- One plate of a servo motor's rotor core. The stacked core is 180 mm long and carries the magnets' flux.
- Shaft: knurled seat, 35 mm across, on which the plates must grip.
- Magnets: six rows glued round the outside on a 32 mm radius, alternately north and south, centred every 60 degrees from 0 and staggered by up to 7.5 degrees. About 0.7 T leaves each.
- Torque through the whole core: 84 Nm, reversing. Speed: 5,000 rpm.
- The flux in the core hardly changes as the rotor turns.
- Low inertia is wanted.
- 120,000 a year.

Steady flux means the core needs no thin electrical sheet. I punch 3 mm plates of DC01 in a progressive die; at 120,000 a year the die pays for itself.

The outside is 64 mm for the magnets. The bore is 34.94 mm, a 0.06 mm press on the knurl. Each plate passes only 84 / 60 = 1.4 Nm, so it needs no key.

Six windows, 6 mm wide radially at 24.5 mm radius, take out about a quarter of the plate. They lie under the middles of the poles, where little flux runs round the core. Between the poles, where half a pole's flux has to cross, the full 14.5 mm of steel remains: 0.7 T over at most 17 mm of rim becomes some 0.8 T, well short of saturation. Outside each window about 4 mm of rim is left under the magnets at the thinnest place.

The model, in FreeCAD:

```python
"""Rotor sheet."""

import math
import FreeCAD as App
import Part
from FreeCAD import Vector

POLES = 6
CORE_D = 64
CORE_SEAT_D = 35
WINDOW_R = 24.5
WINDOW_W = 6
WINDOW_ARC = 24
CORE_SHEET_T = 3
CORE_PRESS = 0.06


def tan(angle):
    return math.tan(math.radians(angle))


sheet = Part.makeCylinder(CORE_D / 2, CORE_SHEET_T)
seat = Part.makeCylinder((CORE_SEAT_D - CORE_PRESS) / 2, CORE_SHEET_T)

x0 = WINDOW_R - WINDOW_W / 2
x1 = WINDOW_R + WINDOW_W / 2
y = WINDOW_R * tan(WINDOW_ARC / 2)
outline = Part.Wire([
    Part.LineSegment(Vector(x1, -y, 0), Vector(x1, y, 0)).toShape(),
    Part.Arc(Vector(x1, y, 0), Vector(WINDOW_R, y + WINDOW_W / 2, 0), Vector(x0, y, 0)).toShape(),
    Part.LineSegment(Vector(x0, y, 0), Vector(x0, -y, 0)).toShape(),
    Part.Arc(Vector(x0, -y, 0), Vector(WINDOW_R, -y - WINDOW_W / 2, 0), Vector(x1, -y, 0)).toShape(),
])
window = Part.Face(outline).extrude(Vector(0, 0, CORE_SHEET_T))
windows = [window.rotated(Vector(0, 0, 0), Vector(0, 0, 1), i * 360 / POLES) for i in range(POLES)]

result = sheet.cut([seat] + windows)
Part.show(result)
```
